This is the turning plate of a heavy sprung caster; we need 120 a year. Datum is the swivel axis, with "ahead" pointing away from the wheels. Above it sits the inner race of a slewing ring: bore 200, face out to 295, twelve M12 threads on a circle of 240. Its outer race stands still; it begins 8 higher than the inner race's face and reaches out to 384. The ring must be centred. Below, two lugs are welded on, 25.4 thick and 140 long, centred 80 ahead, with outer faces up to 171 from the axis. Two rubber-like springs, 80 across, push up 170 behind, about 60 to each side. The fork's stops strike the underside between 210 behind and 155 ahead, up to 140 to each side. Frame beams stand 332 from the axis. Standing, the springs push with up to 62 kN together; rolling, with about 35. Open to wet and dirt.

Everything on the caster hangs from this plate, so it is one piece of 25.4 mm S355, plasma cut.

It reaches 220 behind the axis and 165 ahead, which puts 10 mm of plate beyond the springs and the fork's stops. The width of 370 leaves 14 mm outside the lugs for their welds. With corners of 15 it turns well inside the 332 to the beams.

The springs push up behind the ring's edge, with a lever of about 35 mm. So near the edge I count only the strip over the springs, 200 wide, and the 23.4 that the ring's recess leaves: 62 kN x 35 / (200 x 23.4² / 6) gives about 119 MPa, a third of the plate's yield strength of 345.

The ring sits in a milled recess, 2 deep, round a boss of 199.85 that centres its bore. That leaves 6 mm of air between the plate and the outer race. I mill it after the lugs are welded on, because the weld pulls the plate. Four 6.6 mm holes hold the plate on the mill, and twelve of 13.5 take the ring's screws. The middle is open, 160 across.

The part in build123d (millimetres):

```python
"""Swivel plate."""

from math import cos, radians, sin
from build123d import *

T25 = 25.4
CLEAR = {3: 3.4, 4: 4.5, 5: 5.5, 6: 6.6, 8: 9, 10: 11, 12: 13.5, 16: 18, 20: 22}
SLEW_BORE = 200
SLEW_RACE = 295
SLEW_INNER = 240
RING_SEAT = 2
RING_PLAY = 0.15
INNER_SEAT = (SLEW_BORE - RING_PLAY, SLEW_RACE + 2)
SWIVEL_U = (-220, 165)
SWIVEL_W = 370
SWIVEL_HOLE = 160
SWIVEL_CLAMPS = [(u, j * 158) for u in (-200, -70) for j in (-1, 1)]  # holes that hold the plate on the mill
DOWN = (Align.CENTER, Align.CENTER, Align.MAX)


def polar(r, angle):
    return r * cos(radians(angle)), r * sin(radians(angle))


def circle_of(d, count, start=0, about=(0, 0)):
    return [(about[0] + x, about[1] + y) for x, y in (polar(d / 2, start + 360 * i / count) for i in range(count))]


def half_section(points):
    """The half section (radius, z) of a round piece."""
    with BuildSketch(Plane.XZ) as section:
        Polygon(*points, align=None)
    return section.sketch


def holes(points, d, depth, face=Location(), z=0):
    """Holes that go down from height z on a face."""
    with Locations(*[face * Pos(x, y, z) for x, y in points]):
        Cylinder(d / 2, depth, align=DOWN, mode=Mode.SUBTRACT)


def ring_seat(seat, z0, z1):
    """The flat recess of a slewing ring."""
    (a, b) = (d / 2 for d in seat)
    revolve(half_section([(a, z0), (b, z0), (b, z1), (a, z1)]), Axis.Z, mode=Mode.SUBTRACT)


SLEW_INNER_SCREWS = circle_of(SLEW_INNER, 12, 15)

with BuildPart() as plate:
    with BuildSketch():
        with Locations((sum(SWIVEL_U) / 2, 0)):
            RectangleRounded(SWIVEL_U[1] - SWIVEL_U[0], SWIVEL_W, 15)
        Circle(SWIVEL_HOLE / 2, mode=Mode.SUBTRACT)
    extrude(amount=T25)
    holes(SLEW_INNER_SCREWS, CLEAR[12], T25, z=T25)
    holes(SWIVEL_CLAMPS, CLEAR[6], T25, z=T25)
    ring_seat(INNER_SEAT, T25 - RING_SEAT, T25)

result = plate.part
```
